- Presses the bed knife of an upright paper mill into its seat on a post, and gives the right-hand screen a place to be screwed on.
- Datum: rotor axis and mid-height of the chamber; x right, y rearward, in mm.
- Knife: its free face is at x = 5, from y = -160 to -215, 149 high. The post behind it has M10 threads at y = -193, heights 0 and ±50.
- Screen: its flange seats flat at x = 30, ends at y = -193, and is held by M8 screws at y = -183, heights ±25.
- Room: the post's shoulder at y = -224, the rotor's cutting radius of 160, and plates 150 apart above and below.
- The 5 kN cut pushes the knife away from this part, into the post. The part comes off whenever the knife is changed.
- 150 are needed a year.

Since the cut pushes the knife the other way, this bar only has to clamp evenly and stay flat. C45 flat bar, 25 x 55 mm, is sawn to 149 mm, drilled, tapped and blackened. The 25 mm thickness fills the space from the knife's face to the screen's seat.

- **Sunk heads:** three 11 mm holes have counterbores 18 mm wide and 11 mm deep. The screen's flange ends on the screws' centre line, so standing heads would hold it off its seat. 14 mm of steel remains under each head.
- **Screen threads:** two M8 threads sit between the counterbores, so the screen comes off without loosening the knife.
- **Width:** 55 mm leaves 5 mm to the post's shoulder, so the bar bears on the knife alone. Its inner edge stays 4 mm outside the cutting circle.
- **Length:** 0.5 mm is free at each plate, so the bar can be drawn out sideways.

The model, in CadQuery:

```python
"""Knife clamp bar."""

import cadquery as cq

CHAMBER_H = 150
CUT_R = 160
KNIFE_T = 10
PACK_HALF = 30
POST_IN = CUT_R + 4
CLAMP_W = 55
BED_BOLT_Y = -193
BED_PITCH = 50
SCREEN_BOLT_Y = 183
SCREEN_PITCH = 50
M8 = 8
M10_CLEAR = 11
M10_COUNTERBORE = (18, 11)

BED_L = CHAMBER_H - 1

outer_face = cq.Workplane("YZ", origin=(PACK_HALF, 0, 0))

bar = (
    cq.Workplane("XY", origin=(KNIFE_T / 2, -POST_IN - CLAMP_W, 0))
    .box(PACK_HALF - KNIFE_T / 2, CLAMP_W, BED_L, centered=(False, False, True))
    .copyWorkplane(outer_face)
    .center(BED_BOLT_Y, 0)
    .rarray(1, BED_PITCH, 1, 3)
    .cboreHole(M10_CLEAR, *M10_COUNTERBORE)
    .copyWorkplane(outer_face)
    .center(-SCREEN_BOLT_Y, 0)
    .rarray(1, SCREEN_PITCH, 1, 2)
    .hole(M8)
)

result = bar
```
